This cap joins the magnets, shaft and propeller of a drone motor at up to 40,000 rpm. The motor runs flooded with seawater.

Datum: the motor's mounting face, z toward the propeller.

- Steel ring: bore 23.2, outside 24.6, ending at z 12.6, bonded to the cap. Its coating and the bond need 0.05 mm a side.
- Fourteen magnets, 3.9 mm wide, line the ring up to z 11.6. They must be evenly spaced while their glue sets.
- Shaft: 3.02 mm from z 10 to 12.2, then a 1.58 mm knurl and a 1.48 mm pilot.
- A 6 mm shim at z 10 takes the thrust, 10.7 N toward the mounting face.
- Fixed windings reach z 12.5, between radii 5.9 and 9. Their steel core is 20 mm across and reaches z 11.3.
- The propeller seats at z 17 on two M2 screws, 5 mm apart, which enter 2.4 mm. Torque 0.08 N m.
- 4,000 a year.

At 40,000 rpm, concentric seats matter most. The cap is turned from 6061 aluminium, then milled, and anodised for the seawater.

- **Ring and magnets:** the spigot is 23.1 mm across, which leaves the 0.05 mm a side. Fourteen slots, 4 mm wide and 1.2 deep, turn its end into a comb that spaces the magnets.
- **Shaft:** a 3 mm bore gives 0.02 mm of press, and the 1.5 mm bore beyond it takes the knurl.
- **Thrust:** an 8 mm boss ends at z 10 and bears on the shim, so the thrust bypasses the press fit.
- **Windings:** the cap's underside lies at z 13, 0.5 mm clear of them. The spigot reaches down past their core to z 10.4, and its 21.2 mm bore clears the core by 0.6 mm a side.
- **Propeller:** a 10 mm seat has two M2 holes with 2.9 mm of full thread for the 2.4 mm of screw. The torque puts 80 / 5 = 16 N across each screw.

The rim is 1.4 mm thick and the cap rises toward the seat as a cone. Six windows between seat and rim let water and air through.

The model, in build123d:

```python
"""Bell cap."""

import math
from build123d import *

M2_TAP_DRILL = 1.6
TUBE_END = 9.5
BEARING_BORE = 3
SHIM_T = 0.5
POLES = 14
COMB_H, COMB_SLOT = 1.2, 4  # teeth on the cap's spigot space the magnets while they are bonded; each bell is then balanced to G6.3 with putty
BELL_D = 24.6
FLUX_BORE = 23.2
FLUX_TO = 12.6
SPIGOT_L = 1
SPIGOT_BORE = 21.2
CAP_UNDER, CAP_RIM, CAP_EDGE, CAP_CONE, PROP_SEAT, SEAT_DISC = 13, 14, 0.5, 15.3, 17, 10
CAP_BOSS_D, CAP_BOSS_END, CAP_THREAD, CAP_DRILLED = 8, TUBE_END + SHIM_T, 3.9, 4.5  # a bottoming tap leaves 2.9 of full thread for 2.4 of screw
CAP_WINDOWS, CAP_WINDOW = 6, [(5.6, -1.6, 1.1), (9.3, -4.2, 1.1), (10.4, 0, 8), (9.3, 4.2, 1.1), (5.6, 1.6, 1.1)]
SHAFT_SHOULDER = 12.2
PILOT_D = 1.5
PROP_PITCH = 5  # T-mount: two M2 beside a 1.5 pilot
GLUE_GAP = 0.04
SPIGOT_D = FLUX_BORE - GLUE_GAP - 0.06  # room for the flux ring's zinc and electrocoat, which cover its bore too


def outline(corners):
    """A face from (x, y, radius) corners."""
    points, runs = [Vector(c[0], c[1]) for c in corners], []
    for k, corner in enumerate(corners):
        at, radius = points[k], corner[2] if len(corner) > 2 else 0
        back, on = (points[k - 1] - at).normalized(), (points[(k + 1) % len(points)] - at).normalized()
        half = math.radians(back.get_angle(on)) / 2
        reach = radius / math.tan(half)
        runs.append((at + back * reach, at + (back + on).normalized() * (radius / math.sin(half) - radius), at + on * reach, radius))
    edges = []
    for (start, middle, end, radius), following in zip(runs, runs[1:] + runs[:1]):
        if radius:
            edges.append(Edge.make_three_point_arc(start, middle, end))
        if (following[0] - end).length > 1e-6:
            edges.append(Edge.make_line(end, following[0]))
    face = Face(Wire(edges))
    return face if face.normal_at().Z > 0 else -face


def turned(profile):
    """A body of revolution about z from (radius, z) corners."""
    return Solid.revolve(Plane.XZ * outline(profile), 360, Axis.Z)


spigot, foot, seat = SPIGOT_D / 2, FLUX_TO - SPIGOT_L - COMB_H, BEARING_BORE / 2
with BuildPart() as cap:
    add(turned([(PILOT_D / 2, SHAFT_SHOULDER), (seat, SHAFT_SHOULDER), (seat, CAP_BOSS_END + 0.15), (seat + 0.15, CAP_BOSS_END), (CAP_BOSS_D / 2, CAP_BOSS_END), (CAP_BOSS_D / 2, CAP_UNDER),
                (SPIGOT_BORE / 2, CAP_UNDER), (SPIGOT_BORE / 2, foot), (spigot - 0.2, foot), (spigot, foot + 0.2), (spigot, FLUX_TO),
                (BELL_D / 2, FLUX_TO), (BELL_D / 2, CAP_RIM - CAP_EDGE), (BELL_D / 2 - CAP_EDGE, CAP_RIM), (SEAT_DISC / 2, CAP_CONE), (SEAT_DISC / 2, PROP_SEAT), (PILOT_D / 2, PROP_SEAT)]))
    with BuildSketch(Plane.XY.offset(foot)):
        with PolarLocations(spigot, POLES):
            Rectangle(4, COMB_SLOT)
    extrude(amount=COMB_H, mode=Mode.SUBTRACT)
    with BuildSketch():
        with PolarLocations(0, CAP_WINDOWS):
            add(outline(CAP_WINDOW))
    extrude(amount=PROP_SEAT, mode=Mode.SUBTRACT)
    with Locations((-PROP_PITCH / 2, 0, PROP_SEAT), (PROP_PITCH / 2, 0, PROP_SEAT)):
        add(turned([(0, 0), (1, 0), (1, -CAP_THREAD), (M2_TAP_DRILL / 2, -CAP_THREAD), (M2_TAP_DRILL / 2, -CAP_DRILLED), (0, -CAP_DRILLED - 0.3)]), mode=Mode.SUBTRACT)

result = cap.part
```
